Two rails run lengthwise under the deck of a floor-standing laboratory furnace and carry it on four castors. The furnace weighs up to 200 kg, half of it on each rail. Measured from the deck's centre, the rails lie 197 mm to either side, and the castor pads, 76 mm square and 8 mm thick, sit beneath them at 300 mm to the left and 268 mm to the right. Cross members 40 mm high butt against the inner faces at both pads and at 112.5 mm to the left. The deck is 5 mm steel and lies on top. A skirt hides the 50 mm below the deck's underside, and its end walls are 681 mm apart inside. The shop needs 120 rails a year.

The rail is a beam between castors 568 mm apart. With 100 kg at mid-span the moment is 981 x 568/4 = 139 N·m. A 40 x 40 x 3 mm square tube with its rounded corners has a section modulus of about 4,860 mm³, so the stress is 29 MPa, far below the 235 MPa yield of S235. Sag is about 0.2 mm.

The 40 mm height matches the cross members, so the frame welds up flat under the deck. With the 8 mm pads it takes 48 of the 50 mm behind the skirt.

Mild steel tube welds directly to deck and pads, and needs only two saw cuts. The length is 670 mm, which leaves 5.5 mm to the skirt at each end. There are no holes, because everything is welded on; the frame is powder coated afterwards.

The part in build123d (millimetres):

```python
"""Base rail, drawn on end: its length runs along z, and the origin is at the tube's middle.
In the frame it lies lengthwise, with this origin 197 mm to the side of the deck's centre and 20 mm below the deck's underside."""

from build123d import *

COLUMN_W, SHELL_W, DOOR_W = 230, 205, 250
BASE_L = COLUMN_W + SHELL_W + DOOR_W
TUBE, TUBE_WALL = 40, 3  # frame under the deck
BASE_RAIL_L = BASE_L - 15
CUT = Mode.SUBTRACT


def slab(w, h, z0, z1, r=0, at=((0, 0),), mode=Mode.ADD):
    """Rectangles with corners of radius r, from z0 to z1."""
    with BuildSketch(Plane.XY.offset(z0)) as outline:
        with Locations(*at):
            RectangleRounded(w, h, r) if r else Rectangle(w, h)
    extrude(outline.sketch, z1 - z0, mode=mode)


def box_tube(w, h, wall, length):
    slab(w, h, -length / 2, length / 2, wall + 1)
    slab(w - 2 * wall, h - 2 * wall, -length / 2, length / 2, 1, mode=CUT)


with BuildPart() as p:
    box_tube(TUBE, TUBE, TUBE_WALL, BASE_RAIL_L)

result = p.part
```
